Across each footplate of a walking machine, a strap holds the shoe down at the instep. The strap's two ends need anchorages beside the shoe.

- The middle of the strap lies 90 mm ahead of the ankle's axis. There the footplate is 110 mm wide, and solid enough for threads within 20 mm of its centre line.
- Shoes are up to 100 mm wide.
- On one side comes a padded strap, 6 mm thick, held at two points 20 mm apart, 26 mm above the plate. On the other come two toothed straps, 18 mm wide and 34 mm apart, each held at one point 13 mm above it. All use nuts with a 5 mm barrel.
- The sprung ankle pulls the sole from the shoe with 17 N m. At 90 mm that is 190 N, half on each side.
- Which side takes which strap depends on the foot; only one version is wanted.
- 200 a year.

Both anchorages are joined under the shoe, so that the straps' pull runs through one piece. It is a U of 2 mm 5052-H32 sheet, laser-cut and bent twice. Outside it is 110 mm wide, flush with the footplate; inside, 106 mm leave room for the shoe.

The wings are 42 mm high and 60 mm long, with top corners of 14 mm radius. Each has all four holes of 5.3 mm: two for the padded strap and two for the toothed ones. Either wing can therefore take either strap, and one shape fits both feet.

Six M4 screws hold the base, in two rows 14 mm to each side of the centre line, where the footplate is solid. The padded strap lies outside its wing, so its 95 N act 44 mm from the nearer row and make 4.2 N m. Through the three holes of that row the sheet bears 135 MPa, under its 193 at yield.

The model, in build123d:

```python
"""Binding plate. x across the foot, y up, z forward. Either wing takes the instep strap or the ladder straps.
The origin is on the footplate's top and centre line, 90 mm ahead of the ankle's axis."""

from math import acos, sin, tan
from build123d import *

CLEAR = {3: 3.4, 4: 4.5, 5: 5.5, 6: 6.6, 8: 9}  # ISO 273, medium
TEE_NUT_HOLE = 5.3
FOOT_Y = 78
FOOT_HALF = 55
BINDING_X = 90
BINDING_W = 60
BINDING_T = 2
BINDING_SCREWS = [(BINDING_X + x, FOOT_Y + y) for x in (-18, 0, 18) for y in (-14, 14)]
BINDING_PATH = [(-FOOT_HALF + 1, 42), (-FOOT_HALF + 1, 1, 4), (FOOT_HALF - 1, 1, 4), (FOOT_HALF - 1, 42)]
INSTEP_ANCHOR = 26
LADDER_ANCHOR = 13
BUCKLES = {"Lower": (0, -17), "Upper": (58, 17)}  # the second number is the toothed strap's place along the wing; the first isn't used here
TAB_SCREW_PITCH = 20
AXES = {"x": Vector(1, 0, 0), "y": Vector(0, 1, 0), "z": Vector(0, 0, 1)}


def corner(before, point, after):
    """Start, middle and end of the arc that rounds a corner (x, y, radius)."""
    p = Vector(*point[:2])
    u, v = (Vector(*before[:2]) - p).normalized(), (Vector(*after[:2]) - p).normalized()
    half, r = acos(u.dot(v)) / 2, point[2]
    return p + u * (r / tan(half)), p + (u + v).normalized() * (r / sin(half) - r), p + v * (r / tan(half))


def path(points, closed=False):
    """Lines through corners (x, y) or (x, y, radius); (x, y, "arc") lies on an arc between its neighbours."""
    stops, edges = [], []
    for k, p in enumerate(points):
        before, after = points[k - 1], points[(k + 1) % len(points)]
        if len(p) == 2:
            stops.append([Vector(*p)])
        else:
            stops.append([Vector(*q[:2]) for q in (before, p, after)] if p[2] == "arc" else corner(before, p, after))
    for k, stop in enumerate(stops):
        if len(stop) == 3:
            edges.append(Edge.make_three_point_arc(*stop))
        following = stops[(k + 1) % len(stops)][0]
        if (closed or k + 1 < len(stops)) and (following - stop[-1]).length > 1e-6:
            edges.append(Edge.make_line(stop[-1], following))
    return Wire(edges)


def outline(*points):
    face = Face(path(points, closed=True))
    return face if face.normal_at().Z > 0 else Face(path(points[::-1], closed=True))


def disc(d, at=(0, 0)):
    return Face(Wire.make_circle(d / 2, Plane((*at, 0))))


def beside(points, gap):
    """The path that runs a gap to the left of another."""
    ways = [(Vector(*q[:2]) - Vector(*p[:2])).normalized() for p, q in zip(points, points[1:])]
    moved = []
    for p, u, v in zip(points, ways[:1] + ways, ways + ways[-1:]):
        q = Vector(*p[:2]) + AXES["z"].cross(u + v) * (gap / (1 + u.dot(v)))
        moved.append((q.X, q.Y, *[r - gap * (1 if u.cross(v).Z > 0 else -1) for r in p[2:]]))
    return moved


def band(points, thickness):
    """The edge of a strap or a bent sheet, from its middle line."""
    return outline(*beside(points, thickness / 2), *beside(points, -thickness / 2)[::-1])


def laid(face, axis, level):
    return {"x": Plane.YZ.offset(level), "y": Plane.XZ.offset(-level), "z": Plane.XY.offset(level)}[axis] * face


def pad(sketch, axis, start, end, mode=Mode.ADD):
    """Extrudes a sketch, or a list of them, along an axis."""
    faces = [laid(f, axis, min(start, end)) for s in (sketch if isinstance(sketch, list) else [sketch]) for f in s.faces()]
    extrude(faces, amount=abs(end - start), dir=AXES[axis], mode=mode)


def pocket(sketch, axis, start, end):
    pad(sketch, axis, start, end, Mode.SUBTRACT)


def drill(axis, spots, d, start, end):
    pocket([disc(d, p[:2]) for p in spots], axis, start, end)


def anchor_holes(along, across=0):
    """The padded strap's two holes, in a sketch whose second axis runs across the strap."""
    return [(along, across + k * TAB_SCREW_PITCH / 2) for k in (-1, 1)]


with BuildPart() as part:
    pad(band(BINDING_PATH, BINDING_T), "z", -BINDING_W / 2, BINDING_W / 2)
    fillet(part.edges().filter_by(Axis.X).group_by(Axis.Y)[-1], 14)
    drill("y", [(y - FOOT_Y, x - BINDING_X) for x, y in BINDING_SCREWS], CLEAR[4], 0, BINDING_T)
    drill("x", anchor_holes(INSTEP_ANCHOR) + [(LADDER_ANCHOR, z) for _, z in BUCKLES.values()], TEE_NUT_HOLE, -FOOT_HALF, FOOT_HALF)

result = part.part
```
